Each wheel of a steered camera dolly turns about an upright 20 mm kingpin. Your part is the block between kingpin and wheel.

Datum is the kingpin's axis and the top of the lower frame ear. The upper ear's underside is 120 above that. Two flanged bronze bushes run on the pin, 23 outside, 11.5 long including a 1.5 flange. The load pushes the block up against the upper ear. The wheel's axis is 40 above the datum. Its stub axle has a 44 collar and a locating spigot 15.8 across and 14 long; the collar's face belongs 30 from the kingpin. A steering arm 12 thick and 50 wide joins at one side, with its underside 3 above the datum.

The tyre's middle is 200 from the kingpin and may carry 6.4 kN. Sixty a year.

Flat faces are what the stub axle and the steering arm need for their welds, so I saw the block from 60 mm square S355 bar. A forging would need dies for 60 pieces a year.

The height follows from the ears: 120, less two 1.5 flanges and 1 of end play, is 116. The through bore of 23 takes a bush at each end and leaves 18.5 of steel round it. It is reamed after welding, because the heat pulls it out of line.

The wheel's moment is 6.4 kN × 0.2 m = 1.28 kN m. The bushes' centres are 107.5 apart, so each carries 11.9 kN, or 52 MPa on its 20 × 11.5 bore. The block bends most at the stub's height, with 11.9 kN × 74 mm = 0.88 kN m, or about 31 MPa.

A 16 hole, 37.6 above the underside, locates the stub's spigot. It puts the wheel's axis at its height when the block is pushed up.

The part in build123d (millimetres):

```python
"""Knuckle. z = 0 is its underside, drawn 2.4 above the top of the lower ear; +x faces the wheel. AXLE_Z, FRAME_Z, FRAME_TOP and KNUCKLE_Z are heights above the floor."""

from build123d import *

UP = (0, 0, 1)
LEFT = (-1, 0, 0)
BASE = (Align.CENTER, Align.CENTER, Align.MIN)
TYRE_D = 400
AXLE_Z = TYRE_D / 2
FRAME_Z = 160
FRAME_H = 120
FRAME_TOP = FRAME_Z + FRAME_H
KNUCKLE = 60
BUSH_OD = 23
BUSH_FLANGE = 1.5
KNUCKLE_H = FRAME_H - 2 * BUSH_FLANGE - 1  # 1 of end play between the welded ears
KNUCKLE_Z = FRAME_TOP - BUSH_FLANGE - 0.1 - KNUCKLE_H


def holes(points, d, depth, way=UP, sink=0):
    """Holes that start at the points and run along way, countersunk to the diameter sink."""
    with Locations(*[Plane(Vector(p), z_dir=way).location for p in points]):
        Cylinder(d / 2, depth, align=BASE, mode=Mode.SUBTRACT)
        if sink:
            Cone(sink / 2, d / 2, (sink - d) / 2, align=BASE, mode=Mode.SUBTRACT)


with BuildPart() as block:
    Box(KNUCKLE, KNUCKLE, KNUCKLE_H, align=BASE)
    holes([(0, 0, 0)], BUSH_OD, KNUCKLE_H)
    holes([(KNUCKLE / 2, 0, AXLE_Z - KNUCKLE_Z)], 16, KNUCKLE / 2, LEFT)

result = block.part
```
